Two lithium packs ride side by side on top of a spraying drone's tank. The tank is soft plastic and needs something flat on it to carry them.

Each pack is 72 wide, 190 long and 60 mm high, and weighs 1.7 kg. Datum: the middle of the pair. The tank has four M4 bosses at x = ±36, y = ±104, standing 2 mm proud. End stops for the packs, 34 × 14 mm, are held by the same screws. The flat on the tank is 154 mm wide, and behind the middle it ends at y = 115.

Two straps, 25 mm wide and 1.2 mm thick, loop round packs and tray at y = ±50 and must not wander. A rubber pad will be glued on top.

Landing shock is 5 g. Spilt chemicals should not collect. Quantity: 200 a year. Mass counts.

The packs give 3.4 kg × 5 g = 167 N. Spread evenly between bosses 208 mm apart, that bends the plate to about 220 MPa at the strap notches, where 28 mm of bar is left. 6061-T6 yields at 240 MPa or more. The plate alone would sag some 13 mm, though, so the bosses don't take everything: what the packs' own stiffness doesn't bring to them goes into the tank's flat once the 2 mm gap closes. With that flat under it, a plate of 6061-T6, 2 mm thick, is enough, and laser cutting needs no tool for 200 a year.

It measures 150 × 226 mm: 3 mm beyond the packs at each side, and 18 mm at each end, where the stops and the 4.5 mm boss holes sit.

At each strap the edge has a notch, 29 mm long and 3 mm deep. The 25 mm strap drops in level with the pack's side and can't creep along. Under the tray it uses the 2 mm gap that the bosses leave.

Six windows, 58 × 54 mm with 8 mm corners, remove mass and let liquid drain. They leave a 14 mm bar along the middle, 9 mm bars across, and 7 mm beside the strap notches, so each pack still rests on a full frame.

The model, in build123d:

```python
"""Battery tray."""

from build123d import *

CLEAR = {3: 3.4, 4: 4.5, 12: 12.2}
PACK_SIZE = (72, 190, 60)
TRAY_T = 2
TRAY_MARGIN = 18
STRAP_W = 25
STRAP_YS = (-50, 50)
STOP_SIZE = (34, 14, 10)
PACK_ROOM = 4
STOPS_AT = [(x * PACK_SIZE[0] / 2, y * (PACK_SIZE[1] + PACK_ROOM + STOP_SIZE[1]) / 2) for y in (-1, 1) for x in (-1, 1)]


def tray_windows():
    with BuildSketch() as windows:
        with GridLocations(PACK_SIZE[0], PACK_SIZE[1] / 3, 2, 3):
            RectangleRounded(PACK_SIZE[0] - 14, PACK_SIZE[1] / 3 - 9, 8)
    return windows.sketch


def battery_tray_outline():
    width, length = 2 * PACK_SIZE[0], PACK_SIZE[1]
    with BuildSketch() as tray:
        RectangleRounded(width + 6, length + 2 * TRAY_MARGIN, 8)
        with Locations(*[(side * (width / 2 + 5), y) for side in (-1, 1) for y in STRAP_YS]):
            RectangleRounded(10, STRAP_W + 4, 1.5, mode=Mode.SUBTRACT)
        add(tray_windows(), mode=Mode.SUBTRACT)
        with Locations(*STOPS_AT):
            Circle(CLEAR[4] / 2, mode=Mode.SUBTRACT)
    return tray.sketch


with BuildPart() as part:
    extrude(battery_tray_outline(), TRAY_T)

result = part.part
```
